This part sits on the end of a spindle's drawbar. Pulled up with 3.6 kN, it wedges six claws outward to grip the tool holder. Pushed down 6.5 mm, it frees them, knocks the holder out by at least 0.3 mm and blows the socket clean.

Heights are upward from the spindle face, clamped. The claws have 7° pads, each 2.5 mm long: the front ones end at 12 mm on 21.2 mm diameter and are 7.2 mm wide; the rear ones end at 52 mm on 16.2 mm and are 4.6 mm wide. Released, the claws must fall in by 2 mm; their tips are then at 7.4 mm. With no holder, the cone rises 2.5 mm further.

The drawbar has an M10 x 1.5 thread from 29 to 45 mm, a 10.2 mm shank above 51 mm and a 3 mm air bore. A hollow M10 lock screw, 10 mm long, sits beneath it. The holder's inner floor is at -10 mm, in a 26 mm bore. Friction is 0.1 with paste. Build 400 a year.

Each ramp takes half the pull. At 7° plus 5.7° of friction that makes 1,800 / tan 12.7° = 8,000 N outward, or 1,330 N a claw. On a rear pad of 11.5 mm² this is 116 MPa, sliding at every change. The ramps therefore need a hard skin: the cone is turned from 16MnCr5, case-hardened and ground.

The front ramp is 5.5 mm long, enough for the 2.5 mm pads and the 2.5 mm of extra rise. Behind the ramps a 17.2 mm neck and a 12.2 mm tail lie 2 mm lower in radius, where the released claws rest.

The tip is at -4 mm. After 6 mm of stroke it meets the holder's floor, and the rest knocks the holder loose.

Four 1.5 mm jets leave at 13.2 mm. Released, they stand at 6.7 mm, just ahead of the claws' tips. An M12 x 1.5 thread in the tip takes a plug that sends the air to them. Two flats, 18 mm apart, take a spanner from the nose.

The part in FreeCAD (millimetres):

```python
"""Clamping cone."""

import FreeCAD as App
import Part
from FreeCAD import Vector
from math import radians, tan

RAMP = tan(radians(7))
FRONT_PAD_R = 10.6
REAR_PAD_R = 8.1
CLAW_DROP = 2
CONE_TIP = -4
CONE_END = 59
CONE_BORE = 10.3
CONE_FLATS = 18
CONE_FLAT_H = 6
CONE_R, NECK_R, CONE_TAIL_R = FRONT_PAD_R + 5.5 * RAMP, FRONT_PAD_R - CLAW_DROP, REAR_PAD_R - CLAW_DROP
CONE_PLUG_END = 9

outside = [
    (CONE_R - 0.5, CONE_TIP), (CONE_R, CONE_TIP + 0.5), (CONE_R, 6.5), (FRONT_PAD_R, 12),
    (NECK_R, 14.6), (NECK_R, 52 - (NECK_R - REAR_PAD_R) / RAMP), (REAR_PAD_R, 52),
    (CONE_TAIL_R, 54.6), (CONE_TAIL_R, CONE_END - 0.4), (CONE_TAIL_R - 0.4, CONE_END),
]  # released claws lie on neck and tail, and can't splay
inside = [
    (6, CONE_TIP), (6, CONE_PLUG_END), (5.25, CONE_PLUG_END), (5.25, 16),
    (5, 16), (5, 44), (CONE_BORE / 2, 44), (CONE_BORE / 2, CONE_END),
]

points = [Vector(r, 0, z) for r, z in outside + inside[::-1]]
profile = Part.Face(Part.makePolygon(points + points[:1]))
cone = profile.revolve(Vector(0, 0, 0), Vector(0, 0, 1), 360)

flats = [
    Part.makeBox(CONE_FLATS, CONE_FLATS, CONE_FLAT_H, Vector(x, -CONE_FLATS / 2, CONE_TIP))
    for x in (CONE_FLATS / 2, -1.5 * CONE_FLATS)
]

# jets on the taper
jets = [
    Part.makeCylinder(1.5 / 2, 6.5, Vector(11 * x, 11 * y, 13.2), Vector(-x, -y, 0))
    for x, y in ((1, 0), (-1, 0), (0, 1), (0, -1))
]

result = cone.cut(flats + jets)
Part.show(result)
```
